This shaft joins the two front wheels of a pool cleaner. It doesn't turn; the wheels do. All positions are from the machine's centre line.

- Wheels: bushes for an 8 mm shaft. Tyres' inner faces at ±159, tyres 36 wide.
- Measured outward from each tyre's inner face, the bush flanges end at −6.7 and 29.5.
- Retaining clips: DIN 6799 size 7, 0.9 thick, groove floor 7, on both sides of each wheel.
- Far wheel: a 1.6 washer goes under the outer clip, with about 0.5 of end play in all.
- Near wheel: a spring 2.5 thick when fitted goes between two 1 mm shims under the outer clip, with no play.
- Wheel covers leave room to 38.6 from each tyre's inner face.
- Load: 70 N downward at the centre.
- Chlorinated water.
- 15,000 a year.

The load acts midway between tyre centres 354 mm apart, so the moment is 70 × 354 ÷ 4 = 6,195 N·mm. On 8 mm bar that is 123 MPa, with a sag of about 1.7 mm. Annealed 316 yields at about 205 MPa and resists pool water, so plain bright bar does the job without turning its length.

The bar is sawn to 392 mm, which ends it 37 mm from each tyre's inner face and 1.6 mm short of the covers. A formed grinding wheel then cuts the 0.5 mm chamfers and the grooves in one plunge.

The grooves are 1.1 mm wide and 7 mm across at the floor. From the near end they begin at 2.0, 43.6, 347.1 and 386.3 mm. The ends differ because the near wheel's spring and shims take more length than the far wheel's washer. All four grooves lie near the wheels, away from the highest bending stress.

The model, in CadQuery:

```python
"""Front axle."""

import cadquery as cq

AXLE_D = 8
FRONT_Y = 159
CLIP_T, GROOVE_D, GROOVE_W = 0.9, 7, 1.1  # DIN 6799 7
AXLE_END, WHEEL_CLIPS, DRAG_CLIPS = 37, (-7.8, 31.4), (-7.6, 34)  # from the tyre's inner face


def grooved(length, grooves):
    """Half section of a rod of 8 from z = 0, chamfered, with grooves for DIN 6799 7 that start at these heights."""
    r = AXLE_D / 2
    notches = [p for z in sorted(grooves) for p in ((r, z), (GROOVE_D / 2, z), (GROOVE_D / 2, z + GROOVE_W), (r, z + GROOVE_W))]
    return [(0, 0), (r - 0.5, 0), (r, 0.5), *notches, (r, length - 0.5), (r - 0.5, length), (0, length)]


def axle_sizes(tyre_y, near=WHEEL_CLIPS):
    """An axle's length, and where its grooves begin from its near end."""
    length, depths = 2 * (tyre_y + AXLE_END), lambda clips: [AXLE_END - z - CLIP_T - 0.1 for z in clips]
    return length, depths(near) + [length - z - GROOVE_W for z in depths(WHEEL_CLIPS)]


def make_front_axle():
    profile = grooved(*axle_sizes(FRONT_Y, DRAG_CLIPS))
    return cq.Workplane("XZ").polyline(profile).close().revolve(360, (0, 0, 0), (0, 1, 0))


result = make_front_axle()
```
